Two servo motors and a small circuit board sit beside a lifting mast, in warm, wet air. We need the cover that closes that space; four a year.

The space is bounded on the left by the mast's flat side wall and at the back by a 20 mm aluminium plate. Take the wall as x = 0, the plate's lower edge as z = 0 and its front face as y = 0, with y counted forward. The plate ends at x = 310 and z = 830, and the wall at y = 284. Its lower and upper edges have M5 threads at x = 50 and 260, 10 mm behind the front face.

The longer motor reaches y = 280. Two 4 mm sensor leads must enter from below at x = 65, y = 262, through a grommet that needs a 16 mm hole. Clean air is blown in at low pressure to keep vapour out, and it has to escape somewhere. Fitters remove the cover from the front to reach the motors.

Wall and plate already close two sides, so the cover is a tray with its left side open: a front, a right side, a top and a floor. It pulls off forward, but the two leads run through its floor to the circuit board: a fitter draws it out a hand's width, unplugs them there and slips them out with the grommet before it comes away.

The motor and the wall set the depth between them: 285 mm outside. The front clears the motor by 3.5 mm and overlaps the wall's edge by 0.5 mm. At 289 mm it would clear the motor by 7.5 mm, but the wall would end 3.5 mm short of the front's inner face, and a gap of that width would stay open down the whole left edge. Top and floor lie just outside the plate's edges, and a tab on each runs 20 mm back over the plate. Two 5.5 mm holes in each tab meet the threads, so the four screws go in from above and below and none pierces the front.

Nothing loads the cover except handling, so 1.5 mm stainless 304 is enough; it needs no paint in the damp. It is laser-cut and folded.

The two right-hand corners stay open as narrow slots along the folds. The purge air leaves there and at the gap along the wall, which is half a millimetre wide. Whether the flow keeps vapour out at those slots must be tested. The floor has the 16 mm hole for the grommet.

The model, in FreeCAD:

```python
"""Motor cover. Closes the purged compartment against the mast's side wall and the aluminium plate.

The brief's datum lies at x = 130, y = 2264, z = 2880 here, and forward is -y.
"""

import FreeCAD as App
import Part
from FreeCAD import Vector


def row(count, pitch, middle=0):
    """Evenly spaced places about a middle."""
    return [middle + (i - (count - 1) / 2) * pitch for i in range(count)]


BEND_RADIUS = {1.5: 2.5, 2: 2.5, 3: 4}  # inside radius for each sheet thickness
CORNER_GAP = 0.5  # between the bends of a tray
CLEAR = {4: 4.5, 5: 5.5, 6: 6.6, 8: 9, 24: 25}  # clearance holes; a tapped hole has its thread's size
Z = Vector(0, 0, 1)
DEPTH = 3690
POST = 60
BEAM_POST_Y = row(4, (DEPTH - POST) / 3, DEPTH / 2)[2]
SKIN = 1.5
GUIDE_H = 36
BEAM = 100
SEAT = 4
SHIM_T = 4
BEAM_MID_Y = BEAM_POST_Y - POST / 2 - SHIM_T - BEAM / 2
BEAM_Y = BEAM_MID_Y - BEAM / 2 + SEAT
PLATE_T = 20
PLATE_X = (-240, 440)
PLATE_Z = 2880
PLATE_Y = BEAM_Y - GUIDE_H - PLATE_T
MAST_Z = (1960, 3710)
MAST_HALF = 115
MAST_T = 15
MAST_SIDE = MAST_HALF + MAST_T
COVER_SCREW_X = (180, 390)
COVER_Y = 1979  # the front's inner face lies 0.5 behind the wall's edge, and 3.5 before the motor
COVER_HOLE, GROMMET_D = (MAST_SIDE + 65, COVER_Y + 23), 16


def block(x0, x1, y0, y1, z0, z1):
    """A box between its limits."""
    return Part.makeBox(x1 - x0, y1 - y0, z1 - z0, Vector(x0, y0, z0))


def drill(d, depth, spots, way):
    """Cylinders for holes that enter at each spot and run along way."""
    return [Part.makeCylinder(d / 2, depth, Vector(*spot), way) for spot in spots]


def fold(outer, inner, t, along):
    """Sheet t thick between its outer and inner lines, with the brake's radius at each corner, extruded along a vector."""
    sheet = Part.Face(Part.makePolygon(outer + inner[::-1] + outer[:1])).extrude(along)
    for corners, radius in ((inner[1:-1], BEND_RADIUS[t]), (outer[1:-1], BEND_RADIUS[t] + t)):
        middles = [p + along * 0.5 for p in corners]
        edges = [e for e in sheet.Edges if any(e.CenterOfMass.distanceToPoint(m) < 0.01 for m in middles)]
        sheet = sheet.makeFillet(radius, edges)
    return sheet


def tray(x0, x1, y0, y1, z0, z1, t):
    """A folded tray with its outer face at y0 and its flanges behind it, open on the left."""
    gap = BEND_RADIUS[t] + t + CORNER_GAP
    side = fold(
        [Vector(x0, y0, z0 + gap), Vector(x1, y0, z0 + gap), Vector(x1, y1, z0 + gap)],
        [Vector(x0, y0 + t, z0 + gap), Vector(x1 - t, y0 + t, z0 + gap), Vector(x1 - t, y1, z0 + gap)],
        t,
        Vector(0, 0, z1 - z0 - 2 * gap),
    )
    ends = fold(
        [Vector(x0, y1, z0), Vector(x0, y0, z0), Vector(x0, y0, z1), Vector(x0, y1, z1)],
        [Vector(x0, y1, z0 + t), Vector(x0, y0 + t, z0 + t), Vector(x0, y0 + t, z1 - t), Vector(x0, y1, z1 - t)],
        t,
        Vector(x1 - gap - x0, 0, 0),
    )
    return side.fuse(ends).removeSplitter()


cover = tray(MAST_SIDE + 0.5, PLATE_X[1], COVER_Y, PLATE_Y, PLATE_Z - SKIN, MAST_Z[1] + SKIN, SKIN)
tabs = []
holes = []
for z in (PLATE_Z - SKIN, MAST_Z[1]):
    tabs.append(block(COVER_SCREW_X[0] - 20, COVER_SCREW_X[1] + 20, PLATE_Y, PLATE_Y + PLATE_T, z, z + SKIN))
    holes += drill(CLEAR[5], SKIN, [(x, PLATE_Y + PLATE_T / 2, z) for x in COVER_SCREW_X], Z)
holes += drill(GROMMET_D, SKIN, [(*COVER_HOLE, PLATE_Z)], -Z)

result = cover.fuse(tabs).removeSplitter().cut(holes)
Part.show(result)
```
